From the shoulder axis (x forward, y across, z along), this robot link reaches an elbow axis at z 290. The shoulder brings cheeks 172 apart, a reducer output at y −51 (spigot 96×2, housing 113, eight M10 on Ø55), a 95×18 bearing to y 82, Ø6 zero pins (x 0, z −68; x 40, z 245) and a Ø20 stop pin at radius 66, reaching y 61, travelling ±90° about +z, with 57° of buffer beyond; the elbow brings a block 118 wide, a reducer at y −75 (flange 107×10, body 86, eight M5 on Ø96), a journal at y 85 (pilot 74, six M5 on Ø90, Ø8 dowels on Ø92), two buffers (M5, y ±44, z 204), housings (M4, x ±64, z 157, 225, 294) and a 60×126 servo across z 160 (plate M5, x ±44, z 142, 178). Looms pass; peak 433 N m; 60 a year.

The link must hold two joints in line, so I mill it from one 6061-T6 billet; 60 a year do not pay for a pattern.

It tapers from 89 mm radius at the shoulder to 73 at the elbow. The shoulder is 164 mm wide, 4 mm clear of each cheek. Two prongs, 132 mm apart and 19 mm thick, leave the block 7 mm a side.

The M10 screws are reached through a 77 mm bore from the bearing side. Peak torque asks 433 / 0.0275 = 15.7 kN of friction; eight M10 at about 27 kN each hold 32 kN at 0.15.

The stop groove is 28 mm wide and 24 mm deep, and its wall is closed all round, so a squeezed buffer is held at the sides. It leaves 4.5 mm of wall to the bearing.

Between the prongs a web 114 mm deep is pierced by the servo's window. Its rear is pocketed for the looms and takes a screwed cover.

The part in FreeCAD (millimetres):

```python
"""Upper arm."""

import math
import FreeCAD as App
import Part
from FreeCAD import Vector

UPPER_ARM = 290
J2_RANGE = (-60, 120)
OVERTRAVEL = dict(J1=1, J2=0.5, J3=1, J5=0.5)  # from each limit to where its stop is first touched
ZERO_PIN = 6
ZERO_DEPTH = 10
PITCH = {3: 0.5, 4: 0.7, 5: 0.8, 6: 1, 8: 1.25, 10: 1.5, 16: 2}
CORE = {3: 2.5, 4: 3.3, 5: 4.2, 6: 5, 8: 6.8}
CLEAR = {3: 3.4, 4: 4.5, 5: 5.5, 6: 6.6, 8: 9, 10: 11, 16: 18}
SINK = {4: 8, 5: 9.5, 6: 11, 8: 15, 10: 17.5}
LEAD = 0.5  # lead-in chamfer of seats, pilots and shaft ends
FLOAT = 0.4  # behind a journal's bearing, and round its pilot until it is screwed and pinned in line with the reducer


def sin(a):
    return math.sin(math.radians(a))


def cos(a):
    return math.cos(math.radians(a))


def ring(d, count, start=0):
    return [(d / 2 * cos(start + 360 * k / count), d / 2 * sin(start + 360 * k / count)) for k in range(count)]


def grid(us, vs):
    return [(u, v) for u in us for v in vs]


def both(size):
    return -size, size


G32 = dict(thick=12, length=57, body=113, output=96, out_circle=55, out_screw=10, out_count=8)
G25 = dict(flange=107, thick=10, body=86, circle=96, screw=5, count=8, start=22.5)
REGISTER = 2
B6012 = dict(outer=95, width=18)  # static rating 23 kN
J3_BELT = dict(pitch=5, teeth=85, small=30, large=36)


def dial(r, angle):
    """(x, z) at an angle from upright, leaning forward."""
    return r * sin(angle), r * cos(angle)


def pressed(d):
    """The reamed hole that grips a pin."""
    return d - round(0.002 * d + 0.008, 2)


def pilot_seat(d):
    """A seat too wide for the boring head is milled, and has more play."""
    return d + 0.1 if d > 100 else d


def centres(belt):
    """Distance between the two pulleys of a belt."""
    straight = belt["pitch"] * (belt["teeth"] - (belt["small"] + belt["large"]) / 2)
    step = belt["pitch"] * (belt["large"] - belt["small"]) / math.pi
    return round((straight + math.sqrt(straight ** 2 - 2 * step ** 2)) / 4, 1)


TURRET_FLAT = 86
CHEEK_LEAN = 30
CHEEK_FLOOR = 10
ARM_R, ARM_TOP_R, ARM_HALF, ARM_PAD, PAD_R, PAD_TIP = 89, 73, 82, 85, 92, 8
ARM_EDGE = 1.5  # the chamfer round the pads and the shoulder
ARM_EDGE_END, ARM_EDGE_TIP = 55, 1  # the shoulder's chamfer runs out below the pads in its cutter's cone, whose tip stands off the edge
GAP_HALF, GAP_FLOOR, GAP_CORNER, WEB_HALF, WEB_ROUND, FRONT_RECESS, RECESS_COVE = 66, 204, 11, 57, 6, 97, 5
BUMPER_HOLES = grid(both(14.5), [166])
REAR_RECESS, REAR_TONGUE, ARM_POCKET_X, WEB_STEP = 64, (-53, 53, 28, 90), 24, (-36, 4)
J3_BUFFER_Y = 44
ARM_POCKET, ARM_WAY = (-50, 50, 70, 186, 11), (-16, 38, 32, 100, 11)  # y from, to, z from, to, corner radius
ARM_COVER_SCREWS = grid(both(44), [48]) + grid(both(56), (115, 180))
J3_MOTOR = (0, UPPER_ARM - centres(J3_BELT))
J3_WINDOW, J3_WAY, J3_WAY_Y = (68, 72, 11), (-34, 34, 108, 170, 11), 45
J3_PLATE = dict(screw=5, ears=grid(both(44), both(18)))
HOUSING_FIXING = grid(both(64), [-65])
HOUSING_SCREWS = grid(both(64), (4, -133))
J2 = dict(name="J2", range=J2_RANGE, gear=G32, seat=TURRET_FLAT + CHEEK_FLOOR, face=ARM_HALF, back=35, room=77, deep=16,
          bearing=B6012, stop=dict(r=66, at=CHEEK_LEAN, groove=28, depth=24, buffer=57), zero=(0, -68))
J3 = dict(name="J3", gear=G25, seat=ARM_PAD - G25["thick"], floor=ARM_PAD,
          journal=dict(pilot=74, circle=90, screw=5, count=6, dowels=92), zero=(40, -45))
JOURNAL_DOWEL = (8, 16)
ARM_CLAMP = dict(reach=17.5, screw=5)
ARM_CLAMP_YZ = (17, 58)
HERE = [(0, 0)]


def at_x(x, out, points=HERE):
    return [(Vector(x, y, z), Vector(out, 0, 0)) for y, z in points]


def at_y(y, out, points=HERE):
    return [(Vector(x, y, z), Vector(0, out, 0)) for x, z in points]


def at_z(z, out, points=HERE):
    return [(Vector(x, y, z), Vector(0, 0, out)) for x, y in points]


def about(centre, points):
    return [(centre[0] + u, centre[1] + v) for u, v in points]


def hole(part, places, d, depth, lead=0):
    part = part.cut([Part.makeCylinder(d / 2, depth, at, out * -1) for at, out in places])
    if lead:
        part = part.cut([Part.makeCone(d / 2, d / 2 + lead, lead, at - out * lead, out) for at, out in places])
    return part


def tapped(part, places, m, depth):
    """A blind thread, drilled 2.5 pitches deeper."""
    part = hole(part, places, m, depth)
    return hole(part, places, CORE[m], depth + 2.5 * PITCH[m])


def along_x(face, x0, x1):
    """Extrudes a face drawn in (y, z)."""
    place = App.Placement(Vector(x0, 0, 0), App.Rotation(Vector(1, 1, 1), 120))
    return face.transformed(place.toMatrix()).extrude(Vector(x1 - x0, 0, 0))


def along_y(face, y0, y1):
    """Extrudes a face drawn in (x, z)."""
    place = App.Placement(Vector(0, y0, 0), App.Rotation(Vector(1, 0, 0), 90))
    return face.transformed(place.toMatrix()).extrude(Vector(0, y1 - y0, 0))


def turn(centre, r, first, last):
    """Three points of an arc."""
    return [Vector(centre[0] + r * cos(a), centre[1] + r * sin(a), 0) for a in (first, (first + last) / 2, last)]


def outline(*arcs):
    """A face bounded by arcs and the lines that join them."""
    edges = []
    for k, arc in enumerate(arcs):
        edges.append(Part.Arc(*arc).toShape())
        start = arcs[(k + 1) % len(arcs)][0]
        if (start - arc[2]).Length > 1e-6:
            edges.append(Part.LineSegment(arc[2], start).toShape())
    return Part.Face(Part.Wire(edges))


def span(u0, u1, v0, v1, corner):
    return outline(turn((u1 - corner, v1 - corner), corner, 0, 90),
                   turn((u0 + corner, v1 - corner), corner, 90, 180),
                   turn((u0 + corner, v0 + corner), corner, 180, 270),
                   turn((u1 - corner, v0 + corner), corner, 270, 360))


def window(w, h, corner, at=(0, 0)):
    return span(at[0] - w / 2, at[0] + w / 2, at[1] - h / 2, at[1] + h / 2, corner)


def link_outline(r0, r1, length):
    """Two circles, at the origin and at (0, length), and their tangents."""
    lean = math.degrees(math.asin((r0 - r1) / length))
    return outline(turn((0, 0), r0, 180 - lean, 360 + lean), turn((0, length), r1, lean, 180 - lean))


def gear_screws(gear):
    return ring(gear["circle"], gear["count"], gear["start"])


def output_screws(gear):
    return ring(gear["out_circle"], gear["out_count"])


def journal_screws(j):
    return ring(j["journal"]["circle"], j["journal"]["count"])


def output_face(j):
    return j["seat"] + j["gear"]["thick"] - j["gear"]["length"]


def journal_dowels(j, side=1):
    """In the journal's flange; side -1: in its link, which faces it."""
    return ring(j["journal"]["dowels"], 2, side * 150)


def stop_reach(j, past):
    """Angles of the stop pin on the inner link, so far past the two limits."""
    return j["stop"]["at"] - j["range"][1] - past, j["stop"]["at"] - j["range"][0] + past


def stop_ends(j):
    """Angles of the groove's two ends."""
    return stop_reach(j, OVERTRAVEL[j["name"]] + j["stop"]["buffer"])


def arc_groove(r, first, last, width):
    a, b = 90 - last, 90 - first
    return outline(turn((0, 0), r + width / 2, a, b),
                   turn(dial(r, first), width / 2, b, b + 180),
                   turn((0, 0), r - width / 2, b, a),
                   turn(dial(r, last), width / 2, a + 180, a + 360))


def stop_groove(j):
    return arc_groove(j["stop"]["r"], *stop_ends(j), j["stop"]["groove"])


def inner_link_seats(part, j):
    """The reducer's output on the near side; the bearing, the zero hole and the stop groove on the far side."""
    gear, out, face, back, deep = j["gear"], output_face(j), j["face"], j["back"], j["deep"]
    part = hole(part, at_y(-face, -1), gear["body"] + 2, face - out - REGISTER, LEAD)
    part = hole(part, at_y(-out - REGISTER, -1), gear["output"], REGISTER)
    part = hole(part, at_y(face, 1), j["bearing"]["outer"], j["bearing"]["width"] + FLOAT, LEAD)
    part = hole(part, at_y(face, 1, [j["zero"]]), ZERO_PIN, ZERO_DEPTH)
    part = hole(part, at_y(face, 1), j["room"], face + deep)
    part = hole(part, at_y(-back, 1, output_screws(gear)), CLEAR[gear["out_screw"]], out - back)
    part = hole(part, at_y(-deep, 1, output_screws(gear)), SINK[gear["out_screw"]], back - deep)
    return part.cut(along_y(stop_groove(j), face - j["stop"]["depth"], face))


def reducer_seat(part, j, inner, centre=(0, 0)):
    """In the outer link's near wall, whose inner face lies at y = -inner."""
    seat, gear = j["seat"], j["gear"]
    part = hole(part, at_y(-seat, -1, [centre]), pilot_seat(gear["body"]), seat - inner, LEAD)
    return hole(part, at_y(-seat, -1, about(centre, gear_screws(gear))), gear["screw"], seat - inner)


def journal_seat(part, j, inner, zero, centre, thread):
    """In the outer link's far wall, whose inner face lies at y = inner."""
    floor, journal = j["floor"], j["journal"]
    part = hole(part, at_y(floor, 1, [centre]), journal["pilot"], floor - inner, LEAD)
    part = hole(part, at_y(floor, 1, about(centre, zero)), ZERO_PIN, floor - inner)
    part = tapped(part, at_y(floor, 1, about(centre, journal_screws(j))), journal["screw"], thread)
    return hole(part, at_y(floor, 1, about(centre, journal_dowels(j, -1))), pressed(JOURNAL_DOWEL[0]), floor - inner)


ELBOW, ARM_TAPER = (0, UPPER_ARM), math.degrees(math.asin((ARM_R - ARM_TOP_R) / UPPER_ARM))
WEB_REAR_TOP, WEB_ROOF = GAP_FLOOR - WEB_STEP[1], GAP_FLOOR - J3_MOTOR[1] - J3_WINDOW[1] / 2
J3_BUFFERS_AT = at_z(GAP_FLOOR, 1, grid([0], both(J3_BUFFER_Y)))
ROUND_PILOT = 4  # the rounding of the web stops short of the prongs by its cutter's radius
ROUND_END = GAP_HALF - RECESS_COVE - WEB_ROUND - ROUND_PILOT - 1


def arm_outline():
    return link_outline(ARM_R, ARM_TOP_R, UPPER_ARM)


def flank(z, off=0):
    """(x, z) on the arm's front edge at a height, or so far off it."""
    return (ARM_R - z * sin(ARM_TAPER)) / cos(ARM_TAPER) + off * cos(ARM_TAPER), z + off * sin(ARM_TAPER)


def pad_outline():
    """The arm's outline above the shoulder's circle, with rounded tips."""
    r = PAD_R + PAD_TIP
    tip = ARM_TAPER + math.degrees(math.acos((ARM_R - PAD_TIP) / r))
    x, z = r * cos(tip), r * sin(tip)
    return outline(turn((0, 0), PAD_R, 180 - tip, tip),
                   turn((x, z), PAD_TIP, 180 + tip, 360 + ARM_TAPER),
                   turn(ELBOW, ARM_TOP_R, ARM_TAPER, 180 - ARM_TAPER),
                   turn((-x, z), PAD_TIP, 180 - ARM_TAPER, 360 - tip))


def gap_outline(floor):
    return span(*both(GAP_HALF), floor, 2 * UPPER_ARM, GAP_CORNER)


def front_recess():
    recess = along_x(gap_outline(FRONT_RECESS), WEB_HALF, ARM_R)
    return recess.makeFillet(RECESS_COVE, [e for e in recess.Edges if e.CenterOfMass.x < WEB_HALF + 0.01])


def web_rounding(part, out, top):
    """Rounds the web's top edge on one side."""
    x, z, roof = WEB_HALF - WEB_ROUND, top - WEB_ROUND, top + ROUND_PILOT
    start, end = Vector(out * WEB_HALF, 0, z), Vector(out * x, 0, top)
    middle = Vector(out * (x + WEB_ROUND * cos(45)), 0, z + WEB_ROUND * sin(45))
    sides = Part.makePolygon([end, Vector(out * x, 0, roof), Vector(out * WEB_HALF, 0, roof), start])
    profile = Part.Face(Part.Wire([Part.Arc(start, middle, end).toShape()] + sides.Edges))
    for y in both(ROUND_END):
        corner = profile.translated(Vector(0, y, 0))
        part = part.cut(corner.revolve(Vector(0, y, roof), Vector(1, 0, 0), 360))
    return part.cut(corner.extrude(Vector(0, -2 * ROUND_END, 0)))


def chamfered_slab(face, half):
    slab = along_y(face, *both(half))
    return slab.makeChamfer(ARM_EDGE, [e for e in slab.Edges if abs(e.CenterOfMass.y) > half - 0.01])


arm = chamfered_slab(arm_outline(), ARM_HALF)
(x0, z0), (x1, z1) = flank(ARM_EDGE_END), flank(UPPER_ARM)
corners = [Vector(-x0, z0, 0), Vector(x0, z0, 0), Vector(x1, z1, 0), Vector(-x1, z1, 0), Vector(-x0, z0, 0)]
arm = arm.fuse(along_y(Part.Face(Part.makePolygon(corners)), *both(ARM_HALF))).removeSplitter()
(x, z), cone = flank(ARM_EDGE_END, ARM_EDGE_TIP), ARM_EDGE + ARM_EDGE_TIP
arm = arm.cut([Part.makeCone(0, cone + 0.03, cone, at - out * cone, out)
               for side in both(1) for at, out in at_y(side * ARM_HALF, side, grid(both(x), [z]))])
arm = arm.fuse(chamfered_slab(pad_outline(), ARM_PAD)).removeSplitter()

arm = arm.cut(along_x(gap_outline(GAP_FLOOR), *both(ARM_R)))
arm = arm.cut(front_recess())
for recess in (gap_outline(REAR_RECESS), span(*REAR_TONGUE, GAP_CORNER)):
    arm = arm.cut(along_x(recess, -ARM_R, -WEB_HALF))
arm = arm.cut(along_x(gap_outline(WEB_REAR_TOP), -ARM_R, WEB_STEP[0])).removeSplitter()
arm = web_rounding(arm, 1, GAP_FLOOR)
arm = web_rounding(arm, -1, WEB_REAR_TOP)
arm = hole(arm, J3_BUFFERS_AT, 5, WEB_ROOF)
for pocket in (ARM_POCKET, ARM_WAY):
    arm = arm.cut(along_x(span(*pocket), -WEB_HALF, ARM_POCKET_X))
arm = arm.cut(along_y(window(*J3_WINDOW, at=J3_MOTOR), *both(ARM_PAD)))
arm = arm.cut(along_y(span(*J3_WAY), J3_WAY_Y, ARM_PAD)).removeSplitter()

arm = inner_link_seats(arm, J2)
arm = hole(arm, at_y(-ARM_PAD, -1, [ELBOW]), G25["flange"] + 1, G25["thick"])
arm = reducer_seat(arm, J3, GAP_HALF, ELBOW)
arm = journal_seat(arm, J3, GAP_HALF, [J3["zero"]], ELBOW, thread=12)
arm = tapped(arm, at_y(-ARM_PAD, -1, about(J3_MOTOR, J3_PLATE["ears"])), J3_PLATE["screw"], 11)
for out in both(1):
    arm = tapped(arm, at_y(out * ARM_PAD, out, about(ELBOW, HOUSING_SCREWS + HOUSING_FIXING)), 4, 9)
clamp_screw = (ARM_CLAMP_YZ[0] - ARM_CLAMP["reach"], ARM_CLAMP_YZ[1])
arm = tapped(arm, at_x(ARM_POCKET_X, -1, [clamp_screw]), ARM_CLAMP["screw"], 10)
arm = tapped(arm, at_x(-WEB_HALF, -1, ARM_COVER_SCREWS), 4, 8)
arm = tapped(arm, at_x(WEB_HALF, 1, BUMPER_HOLES), 6, 10)

result = arm.removeSplitter()
Part.show(result)
```
